- Door under a toy drone that carries the cell and opens by thumb, without tools, at 5 N or less.
- Datum: centre of the drone, z up from its body seam, x forward.
- Frame: 41.5 mm round opening, skin from z -6.7 to -5.7. Hinge pockets 1.65 mm wide and 7.45 long overall at x -22, z -5.7, with a 4.25 mm notch between them. At the front, half an oval thumb lip stands on the opening's edge, down to z -7.5; the door's thumb pad is the other half.
- Cell: 25 x 31 x 8 mm, 13.5 g, lies on the door at z -5.7 and is pressed down with 1 N.
- Free window above the door's front: x 14.2 to 20.8, 7.6 mm wide.
- Two stops at (17.5, ±7.4) end at z -5.25.
- Two vent inserts at y ±10.3: rim 14.4 x 11.6 x 0.95 mm, nose 12.8 x 10 mm, backs level with z -5.7.
- Opened at every charge; 100,000 a year.

A thumb latch has to bend at every charge without cracking, and there's little length for it. I fold it into a hairpin that rises through the window: two 1.5 mm legs joined by a bow, 1.4 mm apart. The bow and the free part of the fixed leg bend too, so it's softer than one leg of that height.

I estimate 3.3 N at the thumb. At the bow, 11.5 mm above it, that gives 3.3 x 11.5 / 2.05 mm³ = 19 MPa before the effect of the curve, which ABS bears. The force is to be tested. The barb catches 0.7 mm behind the frame. The door can press in 0.45 mm past flush before it meets the stops, so the bent barb comes free.

The disc is 41 mm, for 0.25 mm of gap. Two 0.9 mm ribs carry the cell and rise into gussets beside the latch's fixed leg. The recesses for the vent inserts thin each rib to 0.4 mm over 6 mm at its middle; there the inserts' rims carry the cell too. Pins of 1.4 mm are moulded on the knuckle. Injection moulding forms all of it in one piece.

CAD program (CadQuery, mm):

```python
"""Battery hatch."""

import math
import cadquery as cq

WALL = 1.0
DRAFT = 1.5
RIB_T = 0.9
RING_Z = -6.7
HATCH_R, HATCH_GAP = 20.5, 0.25
HATCH_Z = RING_Z + WALL
HATCH_FACE = [(HATCH_R, RING_Z), (17.8, RING_Z), (16.6, -8.3), (12.4, -8.4), (11.8, -8.7), (10.9, -8.7), (9.8, -7.7), (0, -7.7)]
LUG_ANGLES = (60, 120, 240, 300)
LUG_W = 6.5
LUG_FROM_R = 16.5
LUG_Z = -7.7
VENT_Y, VENT_SIZE = 10.3, (13, 10.2)
GRILLE_RIM = 0.7
GRILLE_RIM_T = 0.95
GRILLE_PLAY = 0.1
HINGE_X = -22
KNUCKLE_D = 3.2
KNUCKLE_W = 4
EAR_D = 3.4
PIN_D = 1.4
PIN_L = 1.6
KNUCKLE_PLAY = 0.5
BED_Y, BED_T = 4.5, 0.9  # two ribs from the hinge to the latch, on which the cell lies
LATCH_X, LATCH_W, LATCH_T, LATCH_GAP, LATCH_ROOT_Z = 14.9, 6, 1.5, 1.4, 2.3
LATCH_SLOT_W, GUSSET_Z, GUSSET_FROM, GUSSET_TO = 7.6, -2.6, 13.4, 19.6  # gussets tie the latch's fixed leg to ribs and rim
THUMB_Z = -7.8
BARB = 0.7
BARB_W = 3
BARB_PLAY = 0.25
BARB_RAMP = 17
OPENING_R = HATCH_R + HATCH_GAP
SPRING_X = LATCH_X + LATCH_T + LATCH_GAP


def block(x, y, length, width, z0, z1, draft=DRAFT):
    """A rib or a blade of steel, length by width at z1 and wider by its draft at its root z0."""
    more = 2 * abs(z1 - z0) * math.tan(math.radians(draft))
    return (
        cq.Workplane("XY", origin=(x, y, z0))
        .rect(length + more, width + more)
        .workplane(offset=z1 - z0)
        .rect(length, width)
        .loft(ruled=True)
    )


def latch_sides():
    """Side views of the hairpin latch: its outline, from the hatch's skin over the bow to the spring leg's foot, and the gap between its legs."""
    skin_z, back, gap_z = HATCH_FACE[2][1] + WALL / 2, SPRING_X + LATCH_T, THUMB_Z - WALL
    lean = (LATCH_ROOT_Z - gap_z) * math.tan(math.radians(0.6))
    middle = SPRING_X - LATCH_GAP / 2
    outline = (
        cq.Workplane("XZ")
        .moveTo(LATCH_X, LATCH_ROOT_Z)
        .lineTo(LATCH_X - lean, skin_z + 1.5)
        .lineTo(LATCH_X - lean - 1.5, skin_z)
        .lineTo(middle, skin_z)
        .lineTo(middle, RING_Z)
        .lineTo(HATCH_R - 0.3, RING_Z)
        .lineTo(HATCH_R - 0.3, HATCH_Z)
        .lineTo(back + lean, HATCH_Z + WALL)
        .lineTo(back, LATCH_ROOT_Z)
        .threePointArc((middle, LATCH_ROOT_Z + LATCH_GAP / 2 + LATCH_T), (LATCH_X, LATCH_ROOT_Z))
        .close()
    )
    gap = (
        cq.Workplane("XZ")
        .moveTo(SPRING_X - LATCH_GAP, LATCH_ROOT_Z)
        .threePointArc((middle, LATCH_ROOT_Z + LATCH_GAP / 2), (SPRING_X, LATCH_ROOT_Z))
        .lineTo(SPRING_X + lean, gap_z)
        .lineTo(SPRING_X - LATCH_GAP - lean, gap_z)
        .close()
    )
    return outline, gap


def latch_blank(length):
    """The latch's width over that length; its sides lean 3 degrees, since the mould shuts on itself between the legs."""
    return block(SPRING_X - LATCH_GAP / 2, 0, length, LATCH_W - 0.7, THUMB_Z - WALL, LATCH_ROOT_Z + 3, 3)


def bed_rib(side):
    """A rib from the hinge side to the latch, where it rises into a gusset."""
    return (
        cq.Workplane("XZ")
        .polyline([(-GUSSET_TO, THUMB_Z - WALL), (GUSSET_TO, THUMB_Z - WALL), (GUSSET_TO, HATCH_Z), (LATCH_X + LATCH_T, GUSSET_Z),
                   (LATCH_X - 0.3, GUSSET_Z), (GUSSET_FROM, HATCH_Z), (-GUSSET_TO, HATCH_Z)])
        .close()
        .extrude(2 * BED_Y, both=True)
        .intersect(block(0, side * BED_Y, 2 * HATCH_R, BED_T, THUMB_Z - WALL, GUSSET_Z, 0.6))
    )


def ovals(grow, z, depth):
    """Both vents, grown by that much, from z down to that depth."""
    return (
        cq.Workplane("XY", origin=(0, 0, z))
        .pushPoints([(0, VENT_Y), (0, -VENT_Y)])
        .ellipse(VENT_SIZE[0] / 2 + grow, VENT_SIZE[1] / 2 + grow)
        .extrude(-depth)
    )


def hatch_body(inset):
    """The hatch as a full stepped disc; with inset, the hollow behind its platform."""
    face = [(r - 0.4 * inset * (r > 15), z + inset) for r, z in HATCH_FACE[bool(inset):]]
    return (
        cq.Workplane("XZ")
        .polyline(face + [(0, HATCH_Z + inset), (face[0][0], HATCH_Z + inset)])
        .close()
        .revolve(360, (0, 0, 0), (0, 1, 0))
    )


def make_hatch():
    room = hatch_body(WALL)
    for side in (1, -1):
        room = room.cut(bed_rib(side))
    room = room.cut(ovals(RIB_T, HATCH_Z - GRILLE_RIM_T, 3 * WALL))

    hatch = hatch_body(0)
    lug = block((LUG_FROM_R + HATCH_R) / 2 - 0.5, 0, HATCH_R - LUG_FROM_R - 0.4, LUG_W - 0.8, RING_Z + 0.1, LUG_Z, 20)
    for angle in LUG_ANGLES:
        hatch = hatch.union(lug.rotate((0, 0, 0), (0, 0, 1), angle))
    hatch = hatch.cut(room)

    # knuckle and pins
    hinge = (HINGE_X, 0, HATCH_Z)
    hatch = hatch.cut(cq.Workplane("XY", origin=hinge).box(EAR_D + 2 * KNUCKLE_PLAY, 2 * HATCH_R, 8))
    pins = cq.Workplane("XZ", origin=hinge).circle(PIN_D / 2).extrude(KNUCKLE_W / 2 + PIN_L, both=True)
    r = KNUCKLE_D / 2
    knuckle = (
        cq.Workplane("XZ")
        .moveTo(HINGE_X + r, HATCH_Z)
        .threePointArc((HINGE_X - r * math.sqrt(0.5), HATCH_Z + r * math.sqrt(0.5)), (HINGE_X, HATCH_Z - r))
        .lineTo(-LUG_FROM_R - 0.4, HATCH_Z - r)
        .lineTo(-LUG_FROM_R - 1.6, HATCH_Z)
        .close()
        .extrude(KNUCKLE_W / 2, both=True)
    )
    hatch = hatch.union(pins).union(knuckle)

    # latch: its fixed leg stands on the skin between two gussets, its spring leg free in a notch of the rim
    outline, gap = latch_sides()
    hatch = hatch.cut(
        cq.Workplane("XY", origin=(SPRING_X - LATCH_GAP / 2, 0, HATCH_Z))
        .box(HATCH_R, LATCH_SLOT_W, 8, centered=(False, True, True))
    )
    above = cq.Workplane("XY", origin=(0, 0, HATCH_Z)).box(3 * HATCH_R, 3 * HATCH_R, 10, centered=(True, True, False))
    for side in (1, -1):
        hatch = hatch.union(bed_rib(side).intersect(above))
    latch = (
        latch_blank(10)
        .union(block(LATCH_X + LATCH_T - 2.1, 0, 4, 2 * BED_Y, THUMB_Z - WALL, GUSSET_Z, 0.6))
        .intersect(outline.extrude(LATCH_W, both=True))
    )
    hatch = hatch.union(latch).cut(gap.extrude(LATCH_SLOT_W / 2, both=True))

    catch_z, tip, root = HATCH_Z + BARB_PLAY, OPENING_R + BARB, SPRING_X + LATCH_T + 0.5
    ramp_z = catch_z + 0.3 + (tip - root) / math.tan(math.radians(BARB_RAMP))
    barb = (
        cq.Workplane("XZ")
        .polyline([(root - WALL, HATCH_Z), (HATCH_R - 0.3, HATCH_Z), (HATCH_R - 0.3, catch_z), (tip, catch_z), (tip, catch_z + 0.3),
                   (root, ramp_z), (root - WALL, ramp_z + WALL)])
        .close()
        .extrude(BARB_W / 2, both=True)
    )
    hatch = hatch.union(barb)

    # thumb pad: the hatch's half of the split oval
    pad_plane = cq.Workplane("XY", origin=(HATCH_R - 0.3, 0, RING_Z))
    thumb_pad = (
        pad_plane.ellipse(HATCH_R - SPRING_X - 0.5, LATCH_W / 2 - 0.1)
        .extrude(THUMB_Z - RING_Z)
        .intersect(
            cq.Workplane("XY", origin=(HATCH_R - 0.3 - LATCH_W, 0, RING_Z))
            .box(LATCH_W, LATCH_W, 4, centered=(False, True, True))
        )
    )
    hatch = hatch.union(thumb_pad)

    # two oval vents, each with a seat for its grille
    for grow, depth in ((0, 5), (GRILLE_RIM + GRILLE_PLAY, GRILLE_RIM_T)):
        hatch = hatch.cut(ovals(grow, HATCH_Z, depth))
    return hatch


result = make_hatch()
```
